One third of a drum's lid, the third through which a mains distribution box stands. Datum: the drum's axis, with x along the middle of the sector.

- The box is 139 along x and 150 across, centred at x = 176.5. It is fixed to supports below and rises 63 above the lid, which must lift off over it.
- Neighbouring sectors meet this one along lines at ±60°.
- M8 threads below: at 58 and 346 out on the lines at ±30°; at x = 311, y = ±77; and on each neighbouring face, 311 out and 77 from its middle toward this sector. Those at 58 are in a loose ring that ties the three sectors together; the others are in the rim.
- A 6 mm lead with a plug 53 × 15 comes up 30 from the drum's axis, on the side away from the box.
- The rim under the lid reaches inward to 297 and outward to 362.
- The lid belongs to the earthed enclosure and carries only its own weight and a third of the ring's, 0.13 kg.
- 40 a year.

Nothing rests on this lid and only the light ring hangs from it, so 3 mm S235 is stiff enough on its six screws in the rim, and laser cutting makes it in one step. The screw seats are masked from the powder coat, so that the screws earth it.

The opening is 141 × 152, which leaves 1 mm round the box: little enough to look closed, and enough for the lid to lift off. Its corners end in round reliefs of 8 mm, not in sharp notches.

The outer edge lies 323 from the axis, so it overlaps the rim by 26 mm and leaves 7.5 mm of sheet beyond the screw holes at 311. Along each seam the edge stays 0.5 mm back, which gives 1 mm between sectors; from 72 to 312 out it steps back to 3 mm. At the axis the three sectors leave a hole of 74, wide enough for the lead's plug; the lead itself passes 4 mm inside the edge.

The part in build123d (millimetres):

```python
"""Box lid."""

from functools import cache
from math import cos, pi, radians, sin
from build123d import *

COS30 = cos(pi / 6)
CLEAR = {3: 3.4, 4: 4.5, 5: 5.5, 6: 6.6, 8: 9, 12: 13.5}  # clearance holes, by thread
RIM_SCREWS = (77, 137)
LID_T, LID_R, LID_CORNER, LID_SEAM, LID_HOLE = 3, 323, 90, 1, 74
LID_SLOT, LID_SLOT_W = (72, 312), 6  # each seam opens to a slot
LID_SCREW_R = 311
LID_CORNER_SCREW = 346
RING_SCREW = 58
BOX_R = 176.5
BOX_L = 139
BOX_W = 150
BOX_PLAY, BOX_RELIEF = 1, 8


def turned(point, angle):
    """A point of the plane, turned about the origin."""
    c, s = cos(radians(angle)), sin(radians(angle))
    return point[0] * c - point[1] * s, point[0] * s + point[1] * c


def rounded(corners, plane=Plane.XY):
    """A polygon of (x, y) or (x, y, corner radius)."""
    with BuildSketch(plane) as outline:
        Polygon(*[c[:2] for c in corners], align=None)
        for x, y, radius in (c for c in corners if len(c) > 2):
            fillet(outline.vertices().sort_by_distance((x, y, 0))[0], radius)
    return outline.sketch


def beside_corner(out, along, angle=30):
    """The two mirrored points on the faces or sides next to a corner that lies on +x."""
    x, y = turned((out, along), -angle)
    return [(x, y), (x, -y)]


RIM_NUTS = [(LID_CORNER_SCREW, 0), *beside_corner(LID_SCREW_R, RIM_SCREWS[0])]
LID_HOLES = [turned(p, angle) for angle in (-30, 30) for p in [(RING_SCREW, 0), *RIM_NUTS]]


@cache
def lid_sector():
    seam_end, corner = turned((LID_R, -LID_SEAM / 2), 60), turned((LID_R / COS30, 0), 30)
    with BuildPart() as lid:
        extrude(rounded([(LID_SEAM / 2 / COS30, 0), (seam_end[0], -seam_end[1], 3), (corner[0], -corner[1], LID_CORNER),
                         (*corner, LID_CORNER), (*seam_end, 3)]), LID_T)
        with BuildSketch():
            with PolarLocations(sum(LID_SLOT) / 2, 2, start_angle=-60, angular_range=240):
                SlotOverall(LID_SLOT[1] - LID_SLOT[0], LID_SLOT_W)
        extrude(amount=LID_T, mode=Mode.SUBTRACT)
        Hole(LID_HOLE / 2)
        with Locations(*LID_HOLES):
            Hole(CLEAR[8] / 2)
    return lid.part


length, width = BOX_L + 2 * BOX_PLAY, BOX_W + 2 * BOX_PLAY
with BuildPart() as lid:
    add(lid_sector())
    with BuildSketch():
        with Locations((BOX_R, 0)):
            Rectangle(length, width)
            with GridLocations(length, width, 2, 2):
                Circle(BOX_RELIEF / 2)
    extrude(amount=LID_T, mode=Mode.SUBTRACT)

result = lid.part
```
